- Holds a drone's removable rotor arm. Datum: the socket's inner end, x outward; its mouth is at 540.
- Root block: 74.4 bore, x 8 to 182, with a 6 mm cross pin on top at 170.
- Prop ring: 74.4 bore, 24 wide, centred at 410 or 485.
- Arm spigot: 63.92 diameter from its shoulder at 350; ahead of that a 60.3 nose reaches in to 305, with a 2.5 mm O-ring in a 56.6 groove at 344.
- Two 6 mm keys at 335 clock the nose: one at the bottom, the other 120° away, 30° above level on the left, looking outward.
- A 10 mm lock pin crosses level at 448.
- A collar, M74 x 1.5, drives a cone ring, 65.8 to 69.2 over 8 mm, into the mouth. A 2 mm O-ring under its skirt stops it from shaking loose.
- A connector carrier, 59.6 across, floats on two level M5 screws, one from each side, at 257 and 263.
- Load: 2.2 kN upward at x = 1,619.
- Outdoors; 90 a year.

Almost every interface is round and on one axis, so I turn the socket from 7075 tube, 74 mm outside, which leaves 0.2 mm of glue in block and ring.

The spigot seats in a 64 mm bore against a shoulder at 350. Behind it a 60.6 mm land squeezes the O-ring by a fifth. Its edge opens at 20°, so the ring isn't cut going in. At the mouth are the cone, 14 mm of thread with a relief, and a groove for the collar's O-ring.

If the prop took nothing, the moment at the block's edge would be 2.2 kN x 1,437 mm = 3.16 kN m. The inner end is hollowed to 67 mm to save weight; its modulus of 13,050 mm³ still gives only 242 MPa, about half of yield.

Holes for pins, keys and carrier screws are cross-drilled in a jig, because their angles decide how the arm sits. The carrier's two holes are staggered by 6 mm, so it fits one way round.

CAD program (FreeCAD, mm):

```python
"""Socket."""

import math
import FreeCAD as App
import Part
from FreeCAD import Vector

SOCKET_AT, SOCKET_L, SOCKET_D, SOCKET_STOCK_BORE = 280, 540, 74, 60
SEAT_AT, SEAT_D, LAND_AT, LAND_D, LAND_MOUTH = 630, 64, 580, 60.6, 62.2  # the spigot's seat, and behind it the land on which its nose seals
HOLLOW_D, HOLLOW_L = 67, 245  # as far as the connector's carrier
SEAL_SLOPE = math.tan(math.radians(20))  # of every edge that an O-ring passes
KEY_AT = 615
KEY_D = 6
KEY_ANGLES = ((270, 30), (270, 60))
MOUTH_THREAD_L = 14
RELIEF_W = 3
DRAG_X = 22
DRAG_GROOVE_W = 2.7
DRAG_GROOVE_D = 71.2
CONE_L = 8
CONE_SMALL = 65.8
CONE_LARGE = 69.2
PIN_AT = 728
PIN_HOLE = 10.1
BLOCK_AT = 375
BLOCK_PITCH = 75
DOWEL_D = 6
CARRIER_AT = 530
CARRIER_L = 20
CARRIER_STAGGER = 3
X = Vector(1, 0, 0)
Y = Vector(0, 1, 0)
Z = Vector(0, 0, 1)
SIDES = (1, -1)


def polar(r, angle):
    return r * math.cos(math.radians(angle)), r * math.sin(math.radians(angle))


def spoke(angle):
    """A way square to an arm's axis, from y toward z."""
    return Vector(0, *polar(1, angle))


def bore(at, way, d, depth):
    """A flat-bottomed hole, down from at against way; it starts 1 mm outside."""
    return Part.makeCylinder(d / 2, depth + 1, at + way, way * -1)


def half_section(points):
    """A face in the XY plane from points in radius and x."""
    corners = [Vector(x, r, 0) for r, x in points]
    return Part.Face(Part.makePolygon(corners + corners[:1]))


SOCKET_HOLES = {"dowel": Vector(BLOCK_AT + BLOCK_PITCH - SOCKET_AT, 0, SOCKET_D / 2), "pin": Vector(PIN_AT - SOCKET_AT, SOCKET_D / 2, 0),
                "carrier": [Vector(CARRIER_AT + CARRIER_L / 2 + s * CARRIER_STAGGER - SOCKET_AT, s * SOCKET_D / 2, 0) for s in SIDES]}
RELIEF_D = SOCKET_D - 2.2
DRAG_GROOVE = (SOCKET_L - DRAG_X, SOCKET_L - DRAG_X + DRAG_GROOVE_W)
SOCKET_RELIEF = (SOCKET_L - MOUTH_THREAD_L - RELIEF_W, SOCKET_L - MOUTH_THREAD_L)
SEAT_X = SEAT_AT - SOCKET_AT
SOCKET_INSIDE = [(CONE_LARGE / 2, SOCKET_L), (CONE_SMALL / 2, SOCKET_L - CONE_L), (SEAT_D / 2, SOCKET_L - CONE_L - 4), (SEAT_D / 2, SEAT_X), (LAND_MOUTH / 2, SEAT_X),
                 (LAND_D / 2, SEAT_X - (LAND_MOUTH - LAND_D) / 2 / SEAL_SLOPE), (LAND_D / 2, LAND_AT - SOCKET_AT), (SOCKET_STOCK_BORE / 2, LAND_AT - SOCKET_AT - 1)]
SOCKET_HOLLOW = [(HOLLOW_D / 2, 0), (HOLLOW_D / 2, HOLLOW_L - 8), (SOCKET_STOCK_BORE / 2, HOLLOW_L)]


def key_holes(hand):
    """hand: 0 for an anticlockwise rotor's arm, 1 for a clockwise one's."""
    return [(X * (KEY_AT - SOCKET_AT) + spoke(angle) * (SOCKET_D / 2), spoke(angle)) for angle in KEY_ANGLES[hand]]


hand = 0

out = SOCKET_D / 2
grooves = [corner for (back, front), d in ((DRAG_GROOVE, DRAG_GROOVE_D), (SOCKET_RELIEF, RELIEF_D)) for corner in ((out, back), (d / 2, back), (d / 2, front), (out, front))]
section = half_section([*SOCKET_HOLLOW[::-1], (out, 0), *grooves, (out, SOCKET_L - 1), (out - 1, SOCKET_L), *SOCKET_INSIDE])
socket = section.revolve(Vector(0, 0, 0), X, 360)

holes = [bore(SOCKET_HOLES["dowel"], Z, DOWEL_D + 0.1, out),
         bore(SOCKET_HOLES["pin"], Y, PIN_HOLE, SOCKET_D + 1)]
holes += [bore(at, Y * s, 5, out) for at, s in zip(SOCKET_HOLES["carrier"], SIDES)]
holes += [bore(at, way, KEY_D, out) for at, way in key_holes(hand)]
for hole in holes:
    socket = socket.cut(hole)

result = socket
Part.show(result)
```
